- Guides a stack of cassettes down to a feeder; the operator must see how many are left.
- Cassettes are 28.9 mm wide and 6.2 mm high, and lie at 23°, so each adds 6.7 mm. Closed ones are 41 mm long; some have the lid open, 80 mm long.
- At least 70 closed ones are wanted. The stack's floor rises to the rear; its front edge is 66 mm below the tube's lower end.
- The tube is bonded into a socket 32.5 × 75.1 mm at its floor and 33 × 75.6 mm at its mouth, 27 mm deep. The socket is open on the right, 6 to 30 mm behind the bore's front, where packing tape is pulled out.
- A liner for closed cassettes is held to the rear wall by two 3.5 mm snap rivets, 39 and 449 mm above the lower end.
- 2,400 a year.

A constant section, see-through and nearly half a metre long, is a job for extrusion, here in clear polycarbonate. Cutting to length and drilling two 3.5 mm holes finish it.

The socket sets the outside at 32.4 × 75 mm. A wall of 1.2 mm leaves a bore of 30 × 72.6 mm, so cassettes have 1.1 mm of play across. Lengthways it is tight: a flat 80 mm at 23° spans 73.6 mm. An open cassette fits only if its lid's end stands a few millimetres off the floor, which has to be tried with real ones. A thicker wall would make this worse.

Extruded profiles of this size commonly vary by about 0.5 mm either way, and a socket of 32.5 × 75.1 mm leaves only 0.1 mm at its floor, so many tubes wouldn't go in. A smaller tube would take as much from a bore that is already tight. The socket's designer is therefore asked, before either is made, for 0.5 mm more width and length over the whole depth: 33 × 75.6 mm at the floor and 33.5 × 76.1 mm at the mouth. The largest tube, 32.9 × 75.5 mm, then goes in with 0.1 mm to spare. The smallest leaves 1.1 mm at the floor, so the tube is bonded in centred, with an adhesive that fills the gap.

At 484 mm long, the tube and the 66 mm below it hold 79 closed cassettes. The 24 mm slot for the tape runs the full length, so it comes straight from the die.

The part in build123d (millimetres):

```python
"""Magazine tube. z runs up from the front edge of the stack's floor, so the tube's lower end lies at z = 66; y runs back from the bore's front."""

import math
from build123d import *

TUBE_W = 32.4
TUBE_L = 75
TUBE_WALL = 1.2
TUBE_TOP = 550
RIVET_D = 3.5
RIVETS_Z = (105, 515)
COLLAR_Z = 66
TAPE_SLOT = (6, 30)


def tan(angle):
    return math.tan(math.radians(angle))


def sin(angle):
    return math.sin(math.radians(angle))


Y = Vector(0, 1, 0)


def xy(z=0):
    return Plane.XY.offset(z)


def outline(*corners):
    """A closed sketch through corners (u, v) or (u, v, radius)."""
    area = sum(a[0] * b[1] - a[1] * b[0] for a, b in zip(corners, corners[1:] + corners[:1]))
    corners = corners if area > 0 else corners[::-1]
    points, ends, edges = [Vector(*c[:2]) for c in corners], [], []
    for k, (corner, point) in enumerate(zip(corners, points)):
        radius = corner[2] if len(corner) > 2 else 0
        back, on = (points[k - 1] - point).normalized(), (points[(k + 1) % len(points)] - point).normalized()
        half = back.get_angle(on) / 2
        reach = radius / tan(half) if radius else 0
        ends.append((point + back * reach, point + on * reach))
        if radius:
            edges.append(Edge.make_three_point_arc(ends[-1][0], point + (back + on).normalized() * (radius / sin(half) - radius), ends[-1][1]))
    edges += [Edge.make_line(a[1], b[0]) for a, b in zip(ends, ends[1:] + ends[:1]) if (a[1] - b[0]).length > 1e-6]
    face = Face(Wire(edges))
    return face if face.normal_at().Z > 0 else -face


def rect(u0, u1, v0, v1, radius=0):
    return outline((u0, v0, radius), (u1, v0, radius), (u1, v1, radius), (u0, v1, radius))


def prism(plane, sketch, amount, taper=0):
    """The sketch, laid on the plane and drawn along its normal; a positive taper narrows it."""
    face = plane * sketch
    if not taper:
        return Solid.extrude(face, plane.z_dir * amount)
    solid = Solid.extrude(face, plane.z_dir * amount)
    sides = [f for f in solid.faces() if abs(f.normal_at().dot(plane.z_dir)) < 0.5]
    return solid.draft(sides, plane if amount > 0 else plane.reverse(), taper)


def rod(at, way, d, length):
    return Solid.make_cylinder(d / 2, length, Plane(at, z_dir=way))


def cut(*solids):
    add(list(solids), mode=Mode.SUBTRACT)


def holes(points, way, d, depth):
    """Plain holes, from each point along way."""
    cut(*[rod(p, way, d, depth) for p in points])


BORE_L = TUBE_L - 2 * TUBE_WALL
RIVETS = [Vector(0, BORE_L + TUBE_WALL, z) for z in RIVETS_Z]


def bore_sketch(grow, radius=0.6):
    half = TUBE_W / 2 - TUBE_WALL
    return rect(-half - grow, half + grow, -grow, BORE_L + grow, radius)


def tube_section():
    half = TUBE_W / 2
    return bore_sketch(TUBE_WALL, 1.8).cut(bore_sketch(0), rect(half - 3, half + 1, *TAPE_SLOT)).faces()[0]


with BuildPart() as tube:
    add(prism(xy(COLLAR_Z), tube_section(), TUBE_TOP - COLLAR_Z))
    holes(RIVETS, -Y, RIVET_D, TUBE_WALL)

result = tube.part
```
